Two driven wheels move, steer and brake a warehouse vehicle of up to 816 kg. This part is the tread of one of them.

- Rim: aluminium, 156 mm in diameter, 46 mm wide, plain.
- A cover disc, 154 mm in diameter and 3 mm thick, is screwed to the rim's outer end and should be shielded from scrapes.
- The axle runs 90 mm above the floor.
- Load up to 1.7 kN; braking force at the floor 610 N; peak drive torque 107 N m.
- Speed up to 1.6 m/s, with turns on the spot.
- Room: a wheel arch of 96 mm radius; at most 5 mm beyond either end of the rim.
- Dry, smooth concrete, where it should grip at a friction of about 0.5.
- 800 a year.

Grip on dry concrete calls for an elastomer, and turning on the spot would work a pushed-on ring loose. So the tread is rubber, pressed and cured directly onto the rim. The bond has ample area: 107 N m at a radius of 78 mm is 1,370 N, over π x 156 x 46 = 22,500 mm², or 0.06 MPa.

Rim and axle height fix the diameters at 156 and 180 mm, which leaves 12 mm of rubber. The width is 50 mm, 4 more than the rim. That extra stands at the outer end, round the 3 mm cover disc and 1 mm past it, so a wall touches rubber first.

The outer edges are rounded to 5 mm. This leaves 40 mm of flat tread and no sharp corner to tear when the wheel scrubs in a turn. The plain section lets the mould part at the middle of the tread.

The part in FreeCAD (millimetres):

```python
"""Tyre."""

import FreeCAD as App
import Part
from FreeCAD import Vector

WHEEL_D = 180
TYRE_W = 50
RIM_D = 156

tyre = Part.makeCylinder(WHEEL_D / 2, TYRE_W)
tyre = tyre.makeFillet(5, [e for e in tyre.Edges if isinstance(e.Curve, Part.Circle)])
tyre = tyre.cut(Part.makeCylinder(RIM_D / 2, TYRE_W))

result = tyre
Part.show(result)
```
